Oil at 200 bar has to turn from a steel pipe into the wall of a hydraulic cylinder on a log grapple. The pipe is 14 mm outside and runs parallel to the cylinder, with its centre 76 mm from the cylinder's axis. The S355 barrel is 115 mm in diameter and has a 9 mm port with a seat 14.2 mm wide and 3 mm deep. The connection must be permanent, free of seals and able to pass 100 l/min. Each cylinder has two, so 400 a year are made.

A round block can be turned from bar and welded all round in one seam, so no square corners are needed. Its foot is flat, so at the sides it stands 1.5 mm off the round barrel, and the seam has to be that much larger there. It is S355, like barrel and pipe.

A 14 mm spigot, 3 mm long, drops into the seat and places the block over the port. The body is 26 mm in diameter, which leaves 8.5 mm of wall round the 9 mm oil way. That way is drilled from the spigot and ends blind under the top, so there is no plug to leak.

The pipe's socket is 14.2 mm wide and 7 mm deep, drilled from the side at 76 mm. Its cylindrical part stops short of the oil way, leaving a shoulder for the pipe; only the cone of the drill breaks through, with an opening 9 mm high but only 5.7 mm wide. Through its 41 mm², 100 l/min run at 40 m/s and lose about 20 bar. A 9 mm drill should therefore follow through the socket to the block's axis, 13 mm from the side, which opens the full 64 mm² of the oil way and leaves the shoulder. The top lies 88 mm from the cylinder's axis, and its edge is chamfered by 1.5 mm.

The part in FreeCAD (millimetres):

```python
"""Port block. A round boss, spigoted into a port of the barrel and welded all round."""

import FreeCAD as App
import Part
from FreeCAD import Vector

WELD_GAP = 0.2
BARREL_D = 115
PAD_TOP = 88
OIL_WAY = 9
OIL_WAY_Z = 76
BLOCK_D, BLOCK_SPIGOT, BLOCK_SPIGOT_H = 26, 14, 3
PIPE_D = 14
SOCKET = 7


def drilled(at, along, d, depth):
    """What a drill takes away, with its point beyond the depth and 1 mm clear of the mouth."""
    r = d / 2
    bore = Part.makeCylinder(r, depth + 1, at - along, along)
    point = Part.makeCone(r, 0, 0.6 * r, at + along * depth, along)
    return bore.fuse(point)


BLOCK_FOOT = BARREL_D / 2 - BLOCK_SPIGOT_H
BLOCK_HOLES = [
    (Vector(0, 0, BLOCK_FOOT), Vector(0, 0, 1), OIL_WAY, OIL_WAY_Z + OIL_WAY / 2 - BLOCK_FOOT),
    (Vector(BLOCK_D / 2, 0, OIL_WAY_Z), Vector(-1, 0, 0), PIPE_D + WELD_GAP, SOCKET),
]

block = Part.makeCylinder(BLOCK_D / 2, PAD_TOP - BARREL_D / 2, Vector(0, 0, BARREL_D / 2))
rim = [e for e in block.Edges if e.BoundBox.ZMin > PAD_TOP - 0.01]
block = block.makeChamfer(1.5, rim)

spigot = Part.makeCylinder(BLOCK_SPIGOT / 2, BLOCK_SPIGOT_H, Vector(0, 0, BLOCK_FOOT))
block = block.fuse(spigot).removeSplitter()

for hole in BLOCK_HOLES:
    block = block.cut(drilled(*hole))

result = block
Part.show(result)
```
